This bracket hangs a welding head on an upright post and lets it be turned 30° either way by hand.

Datum: the clamp screw of the knuckle that carries the post; −x toward the head, z up. The post is at x −22.5, 13.96 mm in diameter, from the knuckle's flat top at z −2 up to z 12.5. An M6 screw with a 29 mm washer clamps down on it. Below the top, the knuckle has a nose of 8 mm radius about the post's axis, down to z −35. Its two flanks slope back at about 30° and are to serve as the stops.

The head's slider offers a flat face at x −48, 38 mm wide, with M5 threads at y ±13.5, z −55 and −36.

The head weighs 45 N, 118 mm from the post. Spatter and knocks are normal. Make 300 a year.

The load hangs beside and below the post, so the bracket is an angle: a sleeve on the post, an upright plate for the slider and a rib between them.

The sleeve is 26 mm across with a 14 mm bore. It ends at z 13, 0.5 mm above the post, so the washer clamps the sleeve and friction holds the angle.

The plate is 7 mm thick, 38 mm wide and 67 mm high, with four 5.5 mm holes.

The rib is 10 mm thick. Its flat front stands 8.1 mm from the post's axis, so it swings round the nose with 0.1 mm to spare and lands on a flank at about 30°. Where it meets the sleeve it widens in a curve.

The head's moment is at most 45 × 0.118 = 5.3 N m. The 26 × 6 mm arm alone would see 34 MPa.

It is milled from an aluminium block on five sides and powder coated, with the fits masked.

The model, in OpenSCAD:

```openscad
/* Slide bracket. */

$fn = 96;
eps = 0.01;

CLEARANCE = 5.5;  // M5
LEAD_IN = 0.4;

BAR_DROP = -20;
HEAD_R = 15;
KNUCKLE_X = -30.5;
KNUCKLE_TOP = -2;
POST_X = -22.5;
POST_D = 14;
POST_TOP = 13;
POST_SLEEVE = 26;
BRACKET_X = [-48, -41];
BRACKET_Z = [-63, 4];
BRACKET_RIB = 10;
BRACKET_SCREWS = [for (y = [-13.5, 13.5], z = [-55, -36]) [y, z]];
SLIDE_WIDTH = 38;
BLEND_R = 5.3;

left = BRACKET_X[0];
right = BRACKET_X[1];
bottom = BRACKET_Z[0];
top = BRACKET_Z[1];
r = POST_SLEEVE / 2;
rib_end = KNUCKLE_X - 0.1;

module plate() {
    translate([left, -SLIDE_WIDTH / 2, bottom])
        cube([right - left, SLIDE_WIDTH, top - bottom]);
}

module sleeve() {
    translate([left, -r, KNUCKLE_TOP])
        cube([POST_X - left, POST_SLEEVE, top - KNUCKLE_TOP]);
    translate([POST_X, 0, KNUCKLE_TOP])
        cylinder(h = POST_TOP - KNUCKLE_TOP, r = r);
}

module rib() {
    rotate([90, 0, 0])
        linear_extrude(BRACKET_RIB, center = true)
            polygon([
                [left, bottom + 2],
                [right, bottom + 2],
                [rib_end, BAR_DROP - HEAD_R],
                [rib_end, top],
                [left, top]
            ]);
}

// the rib blends into the sleeve
module blend() {
    half = concat(
        [[BRACKET_RIB / 2, KNUCKLE_TOP - 8]],
        [for (i = [0:24])
            let (a = 180 - i * 90 / 24)
            [BRACKET_RIB / 2 + BLEND_R * (1 + cos(a)),
             KNUCKLE_TOP - BLEND_R * (1 - sin(a))]],
        [[r, KNUCKLE_TOP], [r, top]]
    );
    translate([left, 0, 0])
        rotate([90, 0, 90])
            linear_extrude(rib_end - left)
                polygon(concat(
                    half,
                    [for (i = [len(half) - 1:-1:0]) [-half[i][0], half[i][1]]]
                ));
}

module post_bore() {
    translate([POST_X, 0, KNUCKLE_TOP]) {
        translate([0, 0, -eps])
            cylinder(h = POST_TOP - KNUCKLE_TOP + 2 * eps, d = POST_D);
        cylinder(h = LEAD_IN, r1 = POST_D / 2 + LEAD_IN, r2 = POST_D / 2);
        translate([0, 0, -1])
            cylinder(h = 1, r = POST_D / 2 + LEAD_IN);
    }
}

module screw_holes() {
    for (p = BRACKET_SCREWS)
        translate([left - eps, p[0], p[1]])
            rotate([0, 90, 0])
                cylinder(h = right - left + 2 * eps, d = CLEARANCE);
}

difference() {
    union() {
        plate();
        sleeve();
        rib();
        blend();
    }
    post_bore();
    screw_holes();
}
```
